This cam grips a slot in a steel bay wall to seat and eject a battery module. Datum: its vertical pivot axis; x right towards the wall, y back, z from the module's underside, all in mm, module seated.

- Wall: x 6 to 7.2. The slot runs from y -2.7 to 5.3 and z 10 to 24. The cam turns 80 degrees anticlockwise from above and must then lie inside x 5.5.
- Ejection: 3 or more.
- Housing room: z 12 to 22, radius 5.5 round the axis, open to the right and back to y 12. A wall 3.5 from the axis stops the turned cam. A web lies below, its top at z 9.
- Drive: a zinc hexagon 6 across flats at its top, tapering by 1 degree a side, with corners rounded 0.6, entering from above, z 21.7 down to 14.5. A 2 mm pin runs through.
- Return spring under the cam: 0.7 wire, mean radius 4. Its upper leg ends in an upturned tang at x 6.8, y 0.1.
- Torque 2.9 N m, up to 480 N at the wall.

Make 20,000 yearly.

The cam slides on a steel edge under load, so I mould it in PA6-GF30. The flat of its front face ends about 0.3 mm beyond the wall's inner side, so 480 N presses on a narrow strip there; that is to be tested.

The front face lies 2.7 mm ahead of the axis and pulls on the slot's front edge. The lug reaches out to 11 mm. As it turns back, its corner gets to y 9.5 at the wall, 4 mm past the slot's rear edge, which ejects the module. Turned by 80 degrees, nothing reaches further right than the hub, at x 5.2.

The hexagonal socket is 0.1 mm wider than its drive and 7.4 mm deep. Underneath, a 1 mm recess and a groove take the spring's top coil and leg, and a tapered arbor guides the coils. A 2.2 mm coring hole receives the tang and also thins the thick lobe. The mould parts through the lug's middle, with 1 degree of draft each way.

The part in FreeCAD (millimetres):

```python
"""Cam."""

import math

import FreeCAD as App
import Part
from FreeCAD import Vector

HEIGHT = 30
DRAFT = 1
WALL = 2
PIN_RUN = 2.2
DRIVE_AF = 6
DRIVE_R = 0.6
DRIVE_Z = 14.5
CAM_Z, LUG_Z, CAM_HUB_R, CAM_BACK = (12.3, 21.7), (14.5, 20.1), 5.2, 3.5
CAM_FRONT = -2.7  # pulls on the front edge of the wall's slot
CAM_PARTING = sum(LUG_Z) / 2
KNUCKLE_Z = (7, 9)
COIL_R = 4
COIL_WIRE = 0.7
COIL_LEGS = (4.1, 5.3)
TANG_R = 1.4
COIL_TURN = -35
COIL_ROOF = CAM_Z[0] + 1


def inset(height):
    """How far the draft moves a face in over a height."""
    return height * math.tan(math.radians(DRAFT))


def outline(corners, z, offset):
    """A convex wire at z from corners (x, y) or (x, y, radius), moved in by offset."""
    points = [Vector(c[0], c[1], z) for c in corners]
    turns = []
    for i, c in enumerate(corners):
        back = (points[i - 1] - points[i]).normalize()
        ahead = (points[(i + 1) % len(points)] - points[i]).normalize()
        inward = (back + ahead).normalize()
        half = back.getAngle(ahead) / 2
        corner = points[i] + inward * (offset / math.sin(half))
        if len(c) == 3:
            radius = c[2] - offset
            run = radius / math.tan(half)
            middle = corner + inward * (radius / math.sin(half) - radius)
            turns.append((corner + back * run, middle, corner + ahead * run))
        else:
            turns.append((corner,))
    edges = []
    for turn, following in zip(turns, turns[1:] + turns[:1]):
        if len(turn) == 3:
            edges.append(Part.Arc(*turn).toShape())
        edges.append(Part.LineSegment(turn[-1], following[0]).toShape())
    return Part.Wire(edges)


def drafted(corners, parting, *ends):
    """A plan drawn from its parting plane to each end's z, with draft."""
    sections = [outline(corners, z, inset(abs(z - parting))) for z in sorted((parting,) + ends)]
    return Part.makeLoft(sections, True, True)


def hexagon(across):
    radius = across / 2 / math.cos(math.radians(30))
    angles = [math.radians(60 * i) for i in range(6)]
    return [(radius * math.cos(a), radius * math.sin(a), DRIVE_R) for a in angles]


lower = CAM_PARTING - CAM_Z[0]
upper = CAM_Z[1] - CAM_PARTING
hub = Part.makeCone(CAM_HUB_R - inset(lower), CAM_HUB_R, lower, Vector(0, 0, CAM_Z[0])).fuse(
    Part.makeCone(CAM_HUB_R, CAM_HUB_R - inset(upper), upper, Vector(0, 0, CAM_PARTING))
)
lobe = drafted(
    [(0, CAM_FRONT), (7.6, CAM_FRONT, 2.5), (9.3, -0.2, 4), (9.3, CAM_BACK, 1.5), (0, CAM_BACK)],
    CAM_PARTING, *CAM_Z
)
lug = drafted([(8, 0.4), (11, 0.8, 0.4), (11, 2.6, 0.4), (8, 3)], CAM_PARTING, *LUG_Z)
cam = hub.fuse(lobe).fuse(lug).removeSplitter()

# Recess, leg groove and arbor for the return spring, socket and coring
depth = COIL_ROOF - CAM_Z[0]
recess = Part.makeCylinder(CAM_HUB_R + 0.1, depth, Vector(0, 0, CAM_Z[0]))
groove = Part.makeBox(
    COIL_LEGS[0] + TANG_R, 2.2, depth, Vector(0, COIL_R + COIL_WIRE / 2 - 2.2, CAM_Z[0])
).rotated(Vector(0, 0, 0), Vector(0, 0, 1), COIL_TURN)
cam = cam.cut(recess.fuse(groove))

length = COIL_ROOF - KNUCKLE_Z[1] - 0.05
arbor = Part.makeCone(COIL_R - 0.5 - inset(length), COIL_R - 0.5, length, Vector(0, 0, COIL_ROOF - length))
cam = cam.fuse(arbor).removeSplitter()

cam = cam.cut(drafted(hexagon(DRIVE_AF + 0.1), CAM_Z[1], DRIVE_Z - 0.2))

depth = CAM_Z[1] - CAM_Z[0] - WALL
cam = cam.cut(Part.makeCone(1.1, 1.1 - inset(depth), depth, Vector(6.5, 0, CAM_Z[0])))
cam = cam.cut(Part.makeCylinder(PIN_RUN / 2, 2 * HEIGHT, Vector(0, 0, -HEIGHT)))

result = cam.removeSplitter()
Part.show(result)
```
